The power button of a pool vacuum is a soft silicone boot, and this part clamps the boot's flange watertight at 3 m while leaving its top free for a thumb; only a service shop should remove it. Measured from the housing's seat, the boot's flange is 17.4 mm across and 2 mm thick and lies on the floor of an 18 mm well, 9 mm down, while its 13.6 mm barrel rises to 3.2 mm above the seat. The well's rim lies 2.3 mm down. Round the well's 21.6 mm outside, a dish 30.8 mm across, free to 9 mm down, has two thread ridges of 8 mm lead, 1.2 mm high, centred 3.8 mm down, and the recess above the seat is 33.6 mm across. Volume: 50,000 a year.

Silicone seals well only at a set squeeze, so the ring must stop on something hard. Its 33 mm head lands on the seat, and its 17.8 mm nose then stands 1.55 mm above the well's floor. The 2 mm flange is squeezed by 22%, however hard the ring is tightened.

The bore is 14 mm, which leaves 0.2 mm round the boot's barrel. At the top it opens to 20 mm, so that a thumb reaches the boot, whose top lies 0.3 mm below the ring's face.

Two thread sectors, 30.4 mm across, engage the housing's ridges. Between them the mould's jaws can pass, and a flute across each sector sheds sand.

There is no coin slot. Two 2.5 mm holes, 26 mm apart and 2 mm deep, take a pin spanner, which keeps casual hands out. I mould it in acetal, which slides in the thread without grease.

The model, in FreeCAD:

```python
"""Switch ring. Screws down on the boot's flange; two holes take a pin spanner. Z points outward, and the housing's seat is at z = 39.5"""

import math
import FreeCAD as App
import Part
from FreeCAD import Vector

DRAFT = 0.6
FLANK, THREAD_SLACK = 30, 0.4  # of the moulded threads: flank angle and axial play
CAP_D = 33
CAP_SEAT = 39.5
CAP_TOP = 43
WELL_BORE = 18
WELL_FLOOR = 30.5
WELL_WALL = 1.8
CAP_THREAD = 30.4
CAP_LEAD = 8
CAP_TOOTH = 1.2
RIDGE_Z = 35.7
CAP_LUG_W, CAP_FLUTE_W = 13, 2
BOOT_D = 13.6
BOOT_SET = 1.55

ORIGIN, Z_AXIS = Vector(0, 0, 0), Vector(0, 0, 1)


def draft(height):
    return abs(height) * math.tan(math.radians(DRAFT))


def profile(*corners):
    """A closed wire through (x, z) corners."""
    points = [Vector(x, 0, z) for x, z in corners]
    return Part.makePolygon(points + points[:1])


def rod(d, low, high, x=0):
    return Part.makeCylinder(d / 2, high - low, Vector(x, 0, low))


def rib(length, thickness, root, tip):
    """A drafted rib along X that stands along Z."""
    sections = []
    for z in (root, tip):
        x = length / 2 - draft(z - root)
        y = thickness / 2 - draft(z - root)
        points = [Vector(-x, -y, z), Vector(x, -y, z), Vector(x, y, z), Vector(-x, y, z)]
        sections.append(Part.makePolygon(points + points[:1]))
    return Part.makeLoft(sections, True)


def tooth(pitch_r, z, width, *radii):
    """Corners of a thread's section between two radii, the root first; it is that wide on the pitch radius, and its crest is drafted."""
    slope = math.copysign(math.tan(math.radians(FLANK)), radii[0] - radii[1])
    root, crest = ((r, width / 2 + (r - pitch_r) * slope) for r in radii)
    return [(root[0], z - root[1]), (crest[0] + 0.1 * slope, z - crest[1] - 0.1 * slope ** 2), (crest[0], z + crest[1]), (root[0], z + root[1])]


def helix(corners, lead, first, last):
    """Carries a section, given as it lies on +X, along a right-handed helix from one angle to another."""
    r, z = corners[0]
    path = Part.makeHelix(lead, lead * (last - first) / 360, r)
    path.translate(Vector(0, 0, z))
    turn = Part.Wire(path).makePipeShell([profile(*corners)], True, True)
    return turn.rotated(ORIGIN, Z_AXIS, first).translated(Vector(0, 0, lead * first / 360))


CAP_PITCH = CAP_LEAD / 2
CAP_PITCH_R = (CAP_THREAD - CAP_TOOTH) / 2 + 0.1
CAP_LUG_X, CAP_LUG_FOOT = WELL_BORE / 2 + WELL_WALL + 0.4, RIDGE_Z - CAP_PITCH + 0.4


def cap_flutes():
    """One across each sector of the ring's thread: it sheds sand, and frees the mould's jaws where they meet."""
    flute = rib(2 * CAP_TOOTH + 0.8, CAP_FLUTE_W, CAP_LUG_FOOT, CAP_SEAT).translated(Vector(CAP_THREAD / 2, 0, 0))
    return [flute.rotated(ORIGIN, Z_AXIS, turn) for turn in (0, 180)]


def cap_lugs():
    """Two sectors of the ring's thread; the mould's jaws pass between them. Drawn tight, with the play on the idle flank."""
    groove = tooth(CAP_PITCH_R, RIDGE_Z + THREAD_SLACK / 2 - 0.05, (CAP_PITCH + THREAD_SLACK) / 2, CAP_THREAD / 2 + 0.2, CAP_THREAD / 2 - CAP_TOOTH)
    turn = helix(groove, CAP_LEAD, -45, 45)
    half = CAP_LUG_W / 2
    points = [
        Vector(CAP_LUG_X, 0, 0),
        Vector(CAP_LUG_X + 2 * draft(half), -half, 0),
        Vector(CAP_D, -half, 0),
        Vector(CAP_D, half, 0),
        Vector(CAP_LUG_X + 2 * draft(half), half, 0),
    ]
    sector = Part.Face(Part.makePolygon(points + points[:1])).extrude(Vector(0, 0, CAP_SEAT))
    lug = rod(CAP_THREAD, CAP_LUG_FOOT, CAP_SEAT).common(sector)
    lug = lug.cut(turn)
    lug = lug.cut(turn.translated(Vector(0, 0, -CAP_PITCH)))
    lug = lug.cut(cap_flutes()[0])
    return [lug.rotated(ORIGIN, Z_AXIS, angle) for angle in (0, 180)]


r, plug, bore, foot = CAP_D / 2, WELL_BORE / 2 - 0.1, BOOT_D / 2 + 0.2, WELL_FLOOR + BOOT_SET
section = profile((bore + 3, CAP_TOP), (r, CAP_TOP), (r, CAP_SEAT), (plug, CAP_SEAT), (plug, foot + 0.4), (plug - 0.4, foot), (bore, foot), (bore + 0.1, CAP_TOP - 2))
ring = Part.Face(section).revolve(ORIGIN, Z_AXIS, 360)
rim = [e for e in ring.Edges if e.CenterOfMass.z > CAP_TOP - 0.01 and e.Length > 6 * r]
ring = ring.makeFillet(1, rim)
ring = ring.fuse(cap_lugs()).removeSplitter()
for x in (-13, 13):
    ring = ring.cut(rod(2.5, CAP_TOP - 2, CAP_TOP, x))

result = ring
Part.show(result)
```
